Three flat motor coils lie side by side on a circuit board and are then potted in resin. The frame places them and contains the resin.

Datum: centre of the board's top face, z = 0; x along the row.

- Coils: round-ended, 38 mm across the row, 19.5 mm wide, 5.1 mm high, centred at x = -20, 0 and 20.
- Board: 0.8 mm thick, with 2.2 mm holes at (±10, 18.3). Nothing may stand out below it.
- Outer coil leads: soldered to the board's top face at (-10, 14.8) and (10, ±14.8).
- Magnets pass at z = 6.1 and need 0.8 mm of clearance.
- Room: 64 × 42.5 mm.
- Coils normally stay under 60 °C, with about 120 °C for a short time in a stall.
- 400 a year.

At 400 a year a mould is hard to justify, so the frame is printed from PA12 powder. Nylon insulates, and it stays solid at the stall temperature.

The outer wall is 1.6 mm thick and follows the coils' rounded outline, 63 × 41.5 mm in all. It is 5.3 mm high, so resin poured level with it covers the coils by 0.2 mm and leaves 0.8 mm to the magnets.

Neighbouring coils are only 0.5 mm apart, too little for a useful wall. Instead, blunt cusps reach in between their round ends and set the 20 mm pitch, with 0.15 mm of play round each coil. They end at y = ±16.3, 1.5 mm short of the centres of the solder joints. Between the cusps the nests are open to each other, so the resin flows through.

Two 2 mm pegs under the cusps on one side drop into the board's holes. At 0.7 mm long they stop short of its underside. The frame is glued to the board all round, cusps included, before the coils go in; otherwise the resin would run out under the wall and through the peg holes.

The model, in CadQuery:

```python
"""Coil frame."""

import cadquery as cq

YOKE_H = 8
YOKE_TOP = 19.5
POLE = 12
COIL_XS = [i * POLE * 5 / 3 for i in (-1, 0, 1)]
COIL_L = 38
COIL_W = 19.5
MOTOR_FLOOR, FILM_T, BOARD_T, AIR_GAP = 4.5, 0.1, 0.8, 0.8
BOARD_TOP = MOTOR_FLOOR + FILM_T + BOARD_T
MOTOR_TOP = YOKE_TOP - YOKE_H - AIR_GAP
FRAME_H, FRAME_PLAY, FRAME_WALL = MOTOR_TOP - BOARD_TOP, 0.15, 1.6
CUSP_Y = 16.3
FRAME_PEGS = [(-10, 18.3), (10, 18.3)]
FRAME_PEG_D = 2


def coil_plan(grow):
    """The three coils together, grown all round."""
    return (
        cq.Sketch()
        .rect(2 * (COIL_XS[-1] + grow) + COIL_W, COIL_L + 2 * grow)
        .vertices()
        .fillet(COIL_W / 2 + grow)
        .reset()
    )


def nests_plan():
    """A nest for each coil; the cusps between them set the pitch."""
    return (
        cq.Sketch()
        .push([(x, 0) for x in COIL_XS])
        .slot(COIL_L - COIL_W, COIL_W + 2 * FRAME_PLAY, angle=90)
        .reset()
        .rect(2 * COIL_XS[-1], 2 * CUSP_Y)
        .clean()
    )


nests = cq.Workplane("XY").placeSketch(nests_plan()).extrude(FRAME_H)
pegs = (
    cq.Workplane("XY")
    .pushPoints(FRAME_PEGS)
    .circle(FRAME_PEG_D / 2)
    .extrude(-(BOARD_T - 0.1))
)
frame = (
    cq.Workplane("XY")
    .placeSketch(coil_plan(FRAME_PLAY + FRAME_WALL))
    .extrude(FRAME_H)
    .cut(nests)
    .union(pegs)
)

result = frame
```
